A drone's camera gimbal stands on four rubber balls inside a recess in the belly. We need what the balls stand on. It must let the whole gimbal come out downward.

Measure from the gimbal's upright pan axis. The recess's mouth is 94 mm across the aircraft and 58 mm fore and aft. M3 threads lie in the belly on a 134 x 32 mm rectangle, the long side across. The balls stand on a 64 x 32 mm rectangle; each is held by an 8 mm neck with an 11 mm lip, pulled through a sheet of about 2 mm. The pan motor, 46 mm in diameter, hangs through the middle and sways with the balls. The gimbal's next moving part passes 7.5 mm below the belly. The gimbal's cable plugs into a socket in the recess's roof.

Weight carried is 0.8 kg, up to 24 N in a hard landing. Salt spray. Yearly need: 100.

The load is small and everything lies in one plane, so a flat laser-cut plate is enough: 5052-H32, 2 mm thick, anodised against salt. Two millimetres suits the balls' necks and leaves 5.5 mm to the moving part below.

The plate measures 146 x 64 mm with 12 mm corners. It spans the recess's mouth and overlaps it by 3 mm fore and aft and 26 mm at the sides, where four 3.4 mm holes take the screws. Removing those four from below lets plate, balls and gimbal down together. They must be held by hand until the cable is unplugged from the recess's roof, which frees them.

The middle hole is 52 mm, which gives the swaying motor 3 mm all round. The balls sit in 8 mm holes, with 5.8 mm of metal between each and the middle hole. They stand on top of the plate, so the gimbal's weight presses them together and does not pull on their lips.

CAD program (build123d, mm):

```python
"""Bay plate."""

from build123d import *

BAY_R = 12
DAMPER_NECK = 8
DAMPER_PITCH = (64, 32)
BAY_PLATE_W, BAY_PLATE_L, BAY_PLATE_T, BAY_PLATE_HOLE, BAY_SCREW_PITCH = 146, 64, 2, 52, (134, 32)
CLEAR = {3: 3.4, 4: 4.5, 5: 5.5}  # clearance holes


def corners(width, length, x=0, y=0):
    return [(x + i * width / 2, y + j * length / 2) for j in (-1, 1) for i in (-1, 1)]


with BuildPart() as plate:
    with BuildSketch():
        RectangleRounded(BAY_PLATE_W, BAY_PLATE_L, BAY_R)
        for places, diameter in (([(0, 0)], BAY_PLATE_HOLE), (corners(*DAMPER_PITCH), DAMPER_NECK), (corners(*BAY_SCREW_PITCH), CLEAR[3])):
            with Locations(*places):
                Circle(diameter / 2, mode=Mode.SUBTRACT)
    extrude(amount=BAY_PLATE_T)

result = plate.part
```
